An air cylinder's rear end is closed by a round plate that is never taken out. Depths are from the body's rear face.
- Seat in the body: Ø52, ending at 6.5 ± 0.02 mm on a step that narrows to Ø50.04
- The body's edge is folded in at 45° over the plate's outer rim, between 1.5 and 2.5 mm deep.
- Behind the plate, a Ø32 pad reaches in to 1.54 ± 0.02 mm. It must press the plate onto the step with a nominal 0.04 mm of squeeze.
- In front, a Ø32 piston boss with a Ø12.6 hole in its middle strikes the plate with up to 9 kN.
- Seal to the seat: O-ring 49 × 1.5
- Air at 1.0 MPa, proof 1.5 MPa
- 20,000 a year

From step to pad there is 6.5 − 1.54 = 4.96 mm. A 5 mm plate gives the nominal 0.04 mm of squeeze. But with its thickness also held to ±0.02 mm, the three sizes can together take away 0.06 mm and leave a gap of 0.02 mm, and the folded lip then takes part of the piston's blow. Step and pad alone can use up the whole 0.04 mm, so a closer plate isn't enough. The plate is held to 5 ± 0.01 mm, and I ask the body's designer to hold the step to 6.5 ± 0.01 mm, and the designer of the clevis, which carries the pad, to hold that to 1.54 ± 0.01 mm. No plate is made before both have agreed, as a gap of 0.01 mm is possible until then. With all three, the squeeze stays between 0.01 and 0.07 mm. That points to a turned disc of 6061-T6, faced to thickness.

With the pad right behind the piston's boss, the blow goes straight through: 9,000 N over the boss's 680 mm² is 13 MPa in compression. The plate needs no ribs.

It is Ø51.9, to slip into the seat. A 1 mm chamfer on the outer edge gives the folded lip its 45° face. The O-ring groove is 2 mm wide with a Ø49.7 floor, which squeezes the cord by 23%. It starts 1.9 mm from the outer face, leaving 0.9 mm of land beside the chamfer. The inner edge is broken by 0.3 mm.

The part in build123d (millimetres):

```python
"""Rear plate. Outer face on z = 0; the body is swaged into its large chamfer."""

from build123d import *

EDGE = 0.3
SEAT_D = 52  # seat in the body
SWAGE = 1  # lip that is swaged over the plate's chamfer; the pad behind the plate keeps the piston's blow off it
GLAND_H = 1.15
GLAND_W = 2
PLUG_D = SEAT_D - 0.1  # slips into its anodised seat
GLAND_D = SEAT_D - 2 * GLAND_H
PLATE_T, PLATE_GLAND = 5, 1.9  # the thickness is held to plus or minus 0.01; with step and pad held as closely, the pad always presses the plate onto its step
ON_BASE = (Align.CENTER, Align.CENTER, Align.MIN)


def half_section(*corners):
    """A face of (radius, z) corners, to be revolved about Z."""
    with BuildSketch(Plane.XZ) as section:
        with BuildLine():
            Polyline(*corners, close=True)
        make_face()
    return section.sketch


def cut_groove(bottom_d, outer_d, start, width):
    """Cuts a square groove round the piece that is being built."""
    revolve(half_section((bottom_d / 2, start), (outer_d / 2, start), (outer_d / 2, start + width), (bottom_d / 2, start + width)), Axis.Z, mode=Mode.SUBTRACT)


with BuildPart() as plate:
    Cylinder(PLUG_D / 2, PLATE_T, align=ON_BASE)
    chamfer(plate.edges().sort_by(Axis.Z)[0], SWAGE)
    chamfer(plate.edges().sort_by(Axis.Z)[-1], EDGE)
    cut_groove(GLAND_D, SEAT_D, PLATE_GLAND, GLAND_W)

result = plate.part
```
